For aiming filler wire at a weld by hand, across and up, ±5 mm each.
- Datum: the axis of an 8 mm steel rod that carries the wire nozzle and slides along Z. X points away from the torch.
- On the rod sits a lug, X −6.5 to 20, Y ±7, Z ±6 at mid-travel, its four edges along X rounded to 4.2 mm. The block must guide it, keep it from turning and stop it at both ends.
- An M4 screw, 40 mm long, pushes the lug down at X 14. A 6 mm coil spring, on an 8 mm long M8 plug, pushes it up from below.
- Support: a fixed tongue, 15.9 mm high, from X −18 to −10 and Y 3 to 24. The block slides on it along Y.
- An M6 clamp screw runs along X at Y 18, Z 0 into the tongue; its knob bears on the block's outer face.
- Spatter, gloved hands. 60 a year.

Two slides at right angles share one block, milled from 6061 and anodised because both rub. It measures 44 × 43 × 72 mm.

The rod runs in a reamed 8.03 mm bore. A window in the middle holds the lug: 14.1 mm wide, so the lug cannot turn, and 22 mm high, which is the lug's 12 plus the travel of 10. Its ends are the stops. Above and below it 25 mm of bore remain to guide the rod.

At X 14 the upper part has an M4 thread 10 mm long, with clearance above it. The lower part is drilled to 6.75 mm for the spring and tapped M8 for the plug.

The groove for the tongue is 16 mm high and 8 mm deep. The clamp screw passes through a slot 16 mm long, its own 6 mm plus 10 of travel. The slot is cut from both sides, as the block is 36 mm thick there. A wall of 3 mm parts it from the window.

CAD program (build123d, mm):

```python
"""Right positioner block."""

from math import radians, tan
from build123d import *

X, Y, Z = Vector(1, 0, 0), Vector(0, 1, 0), Vector(0, 0, 1)


def both(half, middle=0):
    return (middle - half, middle + half)


TORCH_THREAD = 7.94
PITCH = {2: 0.4, 3: 0.5, 4: 0.7, 5: 0.8, 6: 1.0, TORCH_THREAD: 1.058, 8: 1.25, 10: 1.5, 16: 1.5}
CLEAR = {2: 2.4, 3: 3.4, 4: 4.5, 5: 5.5, 6: 6.6}
LEAD = 0.4  # lead-in chamfer
WIRE_TRIM = 5
POSITIONER = ((-18, 26), (-13, 30), both(36))
GUIDE_GROOVE = ((-18, -10), both(8))
ARM_TONGUE = (3, 24)
CROSS_SCREW_Y = 18
LUG = ((-6.5, 20), both(7), both(6))
LIFT_SCREW_X, LIFT_PLUG_L = 14, 8
WIRE_ROD_D = 8


def mid(span):
    return (span[0] + span[1]) / 2


def size(span):
    return span[1] - span[0]


def across(way, at):
    """The sketch plane square to a main direction: (x, y) across Z, (x, z) across Y, (y, z) across X."""
    return Plane.XY.offset(at) if way == Z else Plane.XZ.offset(-at) if way == Y else Plane.YZ.offset(at)


def pad(x, y, z, r=0, way=Z, mode=Mode.ADD):
    """A block over three spans; its edges along way are rounded to r."""
    u, v, w = (x, y, z) if way == Z else (x, z, y) if way == Y else (y, z, x)
    with BuildSketch(across(way, w[0])) as outline, Locations((mid(u), mid(v))):
        RectangleRounded(size(u), size(v), r) if r else Rectangle(size(u), size(v))
    extrude(outline.sketch, size(w), dir=way, mode=mode)


def pocket(x, y, z, r=0, way=Z):
    pad(x, y, z, r, way, Mode.SUBTRACT)


def turned(profile, at=(0, 0, 0), way=Z, mode=Mode.ADD):
    """Revolves a list of (radius, height) about the line through at."""
    across_axis = Plane(at, z_dir=way).x_dir
    with BuildSketch(Plane(at, x_dir=across_axis, z_dir=across_axis.cross(way))) as half:
        with BuildLine():
            Polyline(*profile, close=True)
        make_face()
    revolve(half.sketch, Axis(at, way), mode=mode)


def holes(points, way, d, depth, lead=0, point=False):
    """Plain holes from points along way, with a lead-in chamfer and a drill's point if asked for."""
    mouth = [(d / 2 + lead, 0), (d / 2, lead)] if lead else [(d / 2, 0)]
    for at in points:
        turned([(0, 0), *mouth, (d / 2, depth), (0, depth + point * d / 2 * tan(radians(20)))], at, way, Mode.SUBTRACT)


def tapped(points, way, m, depth, blind=True, lead=0):
    """Threads at their major diameter; a blind one is drilled three pitches deeper."""
    holes(points, way, m, depth, lead)
    if blind:
        holes(points, way, m - PITCH[m], depth + 3 * PITCH[m], point=True)


x, y, z = POSITIONER
window = both(LUG[2][1] + WIRE_TRIM)
with BuildPart() as p:
    pad(x, y, z, 1.5, X)
    pocket(GUIDE_GROOVE[0], (ARM_TONGUE[0] - WIRE_TRIM - 4, y[1] + 10), GUIDE_GROOVE[1], 3.2, X)
    pocket((LUG[0][0] - 1, x[1]), both(LUG[1][1] + 0.05), window, 4.2, X)
    with BuildSketch(across(X, x[0])), Locations((CROSS_SCREW_Y, 0)):
        SlotOverall(2 * WIRE_TRIM + 6, 6.4)
    extrude(amount=size(x), dir=X, mode=Mode.SUBTRACT)
    holes([(0, 0, z[1])], -Z, WIRE_ROD_D + 0.03, size(z), LEAD)
    tapped([(LIFT_SCREW_X, 0, z[1])], -Z, 4, z[1], blind=False)
    holes([(LIFT_SCREW_X, 0, z[1])], -Z, CLEAR[4], 15)
    holes([(LIFT_SCREW_X, 0, z[0])], Z, 8 - PITCH[8], z[1])
    tapped([(LIFT_SCREW_X, 0, z[0])], Z, 8, LIFT_PLUG_L + 2 * PITCH[8], blind=False)

result = p.part
```
